Please design the base that fixes the wrapper's mast to its deck, so that the mast can come off again with spanners.

Zero is the middle of the mast's front face, on the deck's top. The mast is a 3 mm steel channel, 200 mm wide and 155 mm deep, open at the back, and it stands on the deck itself. A trolley runs down inside it, so keep the inside free. The deck has six M12 weld nuts: two at 26 mm ahead, 60 mm either side, and four at 22 and 78 mm behind the front face, 125 mm either side. Upright ribs limit you to 152 mm each side. A cable grommet, 34 mm across, sits 62 mm ahead and 128 mm to the right.

Film pulls the mast sideways with 200 N, 1.7 m up. Hard braking adds about 450 N m forward. 300 machines a year.

The sideways pull makes 340 N m. Across bolts 250 mm apart that is 1.4 kN, shared by two. Braking makes 450 N m over the 104 mm from the front bolts to the rear ones: 4.3 kN, again on two. Both are light for M12, so the plate and its weld set the design.

I use one 10 mm S235 plate, laser-cut as a U that fits round the mast's front and sides with 0.15 mm of play. The mast still stands on the deck, so its weight does not go through the weld, and the inside stays open for the trolley.

The plate reaches 48 mm ahead and 147 mm to each side, which leaves 25 mm from the mast's wall to the side bolts for a socket. Its front corners are cut off at a slant. Left square, the right one would cover the edge of the grommet. The plate is welded to the mast and powder coated with it.

The part in build123d (millimetres):

```python
"""Mast foot. Open at the back and in the middle.

x runs to the rear, and the mast's front face (the brief's zero) is at x = 350; y runs to the right from the mast's middle, z up from the deck's top.
"""

import math
from build123d import *

def sin(angle):
    return math.sin(math.radians(angle))


def tan(angle):
    return math.tan(math.radians(angle))


SIDES = (-1, 1)  # left, right
MAST_X = 350
MAST_W = 200
MAST_T = 3
FOOT_T, FOOT_X, FOOT_W = 10, (302, 450), 294
FOOT_BOLTS = [(x, s * y) for x, y in ((324, 60), (372, 125), (428, 125)) for s in SIDES]
CUT = Mode.SUBTRACT
ACROSS = {"x": Plane.YZ, "y": Plane.XZ, "z": Plane.XY}  # the sketch plane square to each axis
X, Y, Z = Vector(1, 0, 0), Vector(0, 1, 0), Vector(0, 0, 1)
ALONG = {"x": X, "y": Y, "z": Z}


def outline(*corners):
    """A face through corners (u, v) or (u, v, radius)."""
    ends = []
    for before, corner, after in zip(corners[-1:] + corners, corners, corners[1:] + corners[:1]):
        at = Vector(corner[:2])
        a, b = ((Vector(p[:2]) - at).normalized() for p in (before, after))
        if len(corner) > 2 and corner[2]:
            half, radius = a.get_angle(b) / 2, corner[2]
            ends.append((at + a * (radius / tan(half)), at + (a + b).normalized() * (radius / sin(half) - radius), at + b * (radius / tan(half))))
        else:
            ends.append((at,))
    arcs = [Edge.make_three_point_arc(*e) for e in ends if len(e) == 3]
    lines = [Edge.make_line(a[-1], b[0]) for a, b in zip(ends, ends[1:] + ends[:1]) if (a[-1] - b[0]).length > 1e-6]
    face = Face(Wire(arcs + lines))
    return face if face.normal_at().Z > 0 else -face


def prism(axis, face, span, mode=Mode.ADD):
    """Extrudes a face along an axis, over a span. Its (u, v) are the other two coordinates in the order x, y, z."""
    extrude((ACROSS[axis].location * face).translate(ALONG[axis] * span[0]), span[1] - span[0], dir=ALONG[axis], mode=mode)


def rounds(axis, centres, d, span, mode=Mode.ADD):
    """Cylinders along an axis."""
    middle = ALONG[axis] * (sum(span) / 2)
    with Locations(*[Plane(ACROSS[axis].from_local_coords(c) + middle, z_dir=ALONG[axis]) for c in centres]):
        Cylinder(d / 2, abs(span[1] - span[0]), mode=mode)


def holes(axis, centres, d, span=(-3000, 3000)):
    rounds(axis, centres, d, span, CUT)


CLEAR = {3: 3.4, 4: 4.5, 5: 5.5, 6: 6.6, 8: 9, 10: 11, 12: 13.5, 16: 17.5}
CUT_PLAY = 0.3

(front, rear), half, mast, face = FOOT_X, FOOT_W / 2, (MAST_W + CUT_PLAY) / 2, MAST_X - CUT_PLAY / 2
with BuildPart() as part:
    prism("z", outline((rear, mast), (rear, half, 15), (MAST_X, half, 15), (front, mast - 15, 15), (front, 15 - mast, 15), (MAST_X, -half, 15), (rear, -half, 15),
                       (rear, -mast), (face, -mast, 2 * MAST_T), (face, mast, 2 * MAST_T)), (0, FOOT_T))
    holes("z", FOOT_BOLTS, CLEAR[12])

result = part.part
```
